On a round drive board inside a robot joint, a row of power transistors gives off 5 W. This part leads that heat from a soft thermal pad, 46 x 9 mm and 2 mm thick when pressed, to the joint's cast aluminium housing. Taking the pad's middle as datum, the housing offers two bosses 9 mm across with M3 threads, 16 mm to each side and 13.5 mm to the front; they can be machined to whatever height suits. A brake wheel turns 5 mm below the pad's lower face. Nothing may stand up above that face, because the board lies close over it. Yearly need is 9,000.

A flat plate does it: a 46 x 9 mm bar under the pad, with two legs 10 mm wide that run forward to the bosses. I use 1050 aluminium, because nearly pure metal conducts better than the stronger alloys and there is no load to speak of. At this number it is stamped in one stroke, then drilled and countersunk.

At 3 mm thick it leaves 2 mm over the brake wheel. The legs cost about 0.0135 / (220 × 60e-6) = 1 K/W. The pad works only where the transistors touch it, so I estimate 5 K/W in all, and 5 W warm them by some 25 K over the housing. A thinner plate would gain clearance that isn't needed and run hotter.

The M3 screws are countersunk, so their heads stay flush under the board. Corners are rounded by 0.9 mm for the punch.

The part in CadQuery (millimetres):

```python
"""Heat sink."""

import cadquery as cq

CLEAR = {2: 2.4, 2.5: 2.9, 3: 3.4, 4: 4.5, 5: 5.5, 6: 6.6}
SINK, SINK_BAR, SINK_LEG, SINK_BOSS = 3, (46, 9), (16, 13.5), 9  # a plate over the brake wheel leads the transistors' heat to the casting


def make_heat_sink():
    """Its origin lies under the pad's middle, on the plate's lower face, 3 below the pad; the front is -y.
    With the pad it passes the transistors' 5 W at about 5 K a watt."""
    spots = [(side * SINK_LEG[0], -SINK_LEG[1]) for side in (-1, 1)]
    legs = (
        cq.Workplane("XY")
        .pushPoints([(x, y / 2 - 1) for x, y in spots])
        .slot2D(SINK_LEG[1] - 2 + SINK_BOSS + 1, SINK_BOSS + 1, 90)
        .extrude(SINK)
    )
    plate = cq.Workplane("XY").rect(*SINK_BAR).extrude(SINK).union(legs)
    return (
        plate.edges("|Z")
        .filter(lambda e: e.Center().y > -SINK_BAR[1])
        .fillet(0.9)
        .faces(">Z")
        .workplane(origin=(0, 0, SINK))
        .pushPoints(spots)
        .cskHole(CLEAR[3], 2 * 3.4, 90)
    )


result = make_heat_sink()
```
